Design the piece that closes the butt of a push screwdriver. It keeps the wooden handle on its steel tube and backs the return spring. Distances run forward from the wooden seat on which it tightens.

- The seat is the floor of an 18.5 mm recess, with a 14.5 mm hole through 4.5 mm of beech.
- The tube's end lies at 4.5. It is threaded M14 x 1 inside for 16.5 mm.
- The spring, 12.2 mm outside and 236 mm long when free, ends at 18.5. It presses with 8 N at 185 mm, when the spindle is out, and with 28 N at 65 mm, when the spindle is locked in.
- The butt is a dome of 17.25 mm radius, whose crown lies 5.5 mm behind the seat. The palm pushes there with up to 200 N, so nothing may stand out.
- It must come out with a common screwdriver, for greasing.
- Yearly need: 10,000.

The palm decides the head. It is 18 mm across and turned to the butt's own 17.25 mm radius, so it completes the dome. A slot 2 mm wide and 2.5 mm deep at the crown takes a screwdriver and runs out at the head's rim.

The M14 x 1 shank is 18.5 mm long, which puts its end where the spring needs its seat. A 0.7 mm chamfer there starts the thread and still leaves a flat 12.6 mm across for the 12.2 mm spring. About 13 mm of thread engages, far more than 28 N needs. A drop of low-strength thread locker on two turns keeps the screw from working loose as the palm twists on it or the beech shrinks, and still lets a screwdriver turn it out.

Under the head a relief 2 mm wide and 12.6 mm across lets the thread run out, so the head seats flat on the wood.

The screw is turned from 11SMnPb30 bar and nickelled against sweat.

One hazard stands. When the thread lets go, the spring is still compressed: by about 37 mm with 6 N if the spindle is out, but by about 157 mm with 26 N if it is locked in, enough to throw the screw in the user's face. The tool's leaflet must say to let the spindle out first, to point the butt away from the face and to hold the head down over the last turns.

No shape of this screw cures that. Its thread lets go after about 14 mm, but the spring needs 51 mm to go slack even with the spindle out. A longer shank would have to pass round the 12.2 mm spring, where the root of an M14 x 1 thread leaves a wall of under 0.3 mm. So the lead engineer must choose: to rely on the leaflet, or to have a snap ring put in the tube, forward of its thread, to hold the spring while the screw is out. Grease would still go in through the ring, but it is one more piece to fit, and it would back the spring in place of this screw, which the brief doesn't allow for.

The part in OpenSCAD (millimetres):

```openscad
// End screw.

$fn = 96;

RELIEF_W = 2;
RELIEF_DEEP = 0.7;
BUTT_D = 34.5;
END_D = 18;
END_HEAD = 5.5;
END_THREAD = 14;
END_L = 18.5;
END_SLOT_W = 2;
END_SLOT_DEEP = 2.5;

// Its dome completes the butt; x = 0 is under the head, on the wooden seat, and x runs back to the crown, so what lies forward is negative
relief_d = END_THREAD - 2 * RELIEF_DEEP;
dome_r = BUTT_D / 2;
dome_x = END_HEAD - dome_r;
rim_angle = asin(END_D / BUTT_D);
dome_steps = 16;

// Half section as [radius, x]
module profile() {
    polygon(concat(
        [
            [0, -END_L],
            [END_THREAD / 2 - RELIEF_DEEP, -END_L],
            [END_THREAD / 2, -END_L + RELIEF_DEEP],
            [END_THREAD / 2, -RELIEF_W],
            [relief_d / 2, -RELIEF_W],
            [relief_d / 2, 0],
            [END_D / 2, 0]
        ],
        [
            for (i = [0 : dome_steps])
                let (a = rim_angle * (1 - i / dome_steps))
                    [dome_r * sin(a), dome_x + dome_r * cos(a)]
        ]
    ));
}

module screw() {
    rotate([0, 90, 0])
        rotate_extrude()
            profile();
}

module slot() {
    translate([END_HEAD, 0, 0])
        cube([2 * END_SLOT_DEEP, END_SLOT_W, END_D], center = true);
}

difference() {
    screw();
    slot();
}
```
